A servo horn has to turn the middle joint of a hanging robot, and this arm links the two. The far gripper is 115 mm from the axis, so play here shows there.

Datum: the pitch axis, and the plane on which the arm's back lies. The horn stands outward from that plane by 1.5 mm: 7 mm round at the axis, 4.6 mm round at 13.5 mm along the arm, with 2.1 mm holes at both. The driven housing lies behind the plane. From 10.5 to 19 mm out it has a channel 9.9 mm wide with lips 1.2 mm high.

An M2 × 6 pan-head screw, head 4 mm, goes into the servo shaft, whose end is 0.5 mm outside the plane; it wants at least 3 mm of thread. A 2 × 10 tapping screw goes through the horn's end hole into a pilot 7.6 mm deep behind the plane. The horn's 7 mm hub goes on behind the plane, through a 7.3 mm eye in the housing; this eye and the tapping screw carry the torque.

Torque is 0.09 N m, proof 0.27. We need two a year.

Play decides the process. With 0.05 mm a side at both ends of the horn, the pocket lets the arm tilt about the horn's middle, 110 mm from the far gripper, which then moves 0.1 × 110/13.5 = 0.8 mm each way. Milling holds such a pocket in acetal, and two pieces a year need no tooling. The back, with the horn pocket and the outline, is cut first; then the piece is turned over for the face.

The arm is 3.5 mm thick, with a 16 mm disc round the axis and a bar 9.6 mm wide that ends 17.5 mm out. The bar fits the channel with 0.15 mm a side, and the clamped screw has to hold it still there. If it slips, the housing turns until its eye meets the hub, 0.15 mm away, and the screw meets the side of the horn's end hole, 0.05 mm away; the gripper, 107 mm from the point it turns about, then moves 0.2 × 107/13.5 = 1.6 mm each way, the pocket's play included. Radii of 2.5 mm blend the bar into the disc.

The horn pocket is 1.5 mm deep, so the horn's inner face lies flush with the arm's back. On the face, a 0.5 mm recess inside a rim 1.6 mm wide, 0.8 at the bar's end, seats both screw heads 3 mm from the back. That leaves a 1.5 mm floor under them, gives the shaft screw 3.5 mm of thread, and lets the tapping screw reach 7 mm into its pilot.

The part in build123d (millimetres):

```python
"""Pitch arm. Origin on the pitch axis, in the back face."""

import math
from build123d import *

HORN_HUB_D = 7
HORN_T = 1.5
HORN_L = 13.5
HORN_TIP_D = 4.6
M2_CLEAR = 2.2
ARM_DISC_D, ARM_L, ARM_W, ARM_T, ARM_NECK_R, ARM_END_R = 16, 17.5, 9.6, 3.5, 2.5, 1.5
ARM_RIM, ARM_RECESS, HORN_PLAY = 1.6, 0.5, 0.05


def horn_outline(grow=0.0):
    return tapered_outline(HORN_HUB_D / 2 + grow, HORN_TIP_D / 2 + grow, HORN_L)


def tapered_outline(root, tip, length):
    """Two circles, at the origin and along X, and the tangents between them."""
    sin = (root - tip) / length
    cos = math.sqrt(1 - sin**2)
    with BuildSketch(mode=Mode.PRIVATE) as outline:
        with BuildLine():
            upper = Line((length + tip * sin, tip * cos), (root * sin, root * cos))
            lower = Line((root * sin, -root * cos), (length + tip * sin, -tip * cos))
            ThreePointArc(upper @ 1, (-root, 0), lower @ 0)
            ThreePointArc(lower @ 1, (length + tip, 0), upper @ 0)
        make_face()
    return outline.sketch


def arm_outline(inset=0.0):
    with BuildSketch(mode=Mode.PRIVATE) as outline:
        Circle(ARM_DISC_D / 2 - inset)
        Rectangle(ARM_L - inset / 2, ARM_W - 2 * inset, align=(Align.MIN, Align.CENTER))
        corners = outline.vertices().filter_by_position(Axis.X, 1, ARM_L).group_by(Axis.X)
        fillet(corners[0], ARM_NECK_R)
        fillet(outline.vertices().group_by(Axis.X)[-1], ARM_END_R + inset / 2)
    return outline.sketch


with BuildPart() as arm:
    extrude(arm_outline(), ARM_T)
    extrude(horn_outline(HORN_PLAY), HORN_T, mode=Mode.SUBTRACT)
    extrude(Pos(0, 0, ARM_T) * arm_outline(ARM_RIM), -ARM_RECESS, mode=Mode.SUBTRACT)
    with Locations((0, 0), (HORN_L, 0)):
        Hole(M2_CLEAR / 2)

result = arm.part
```
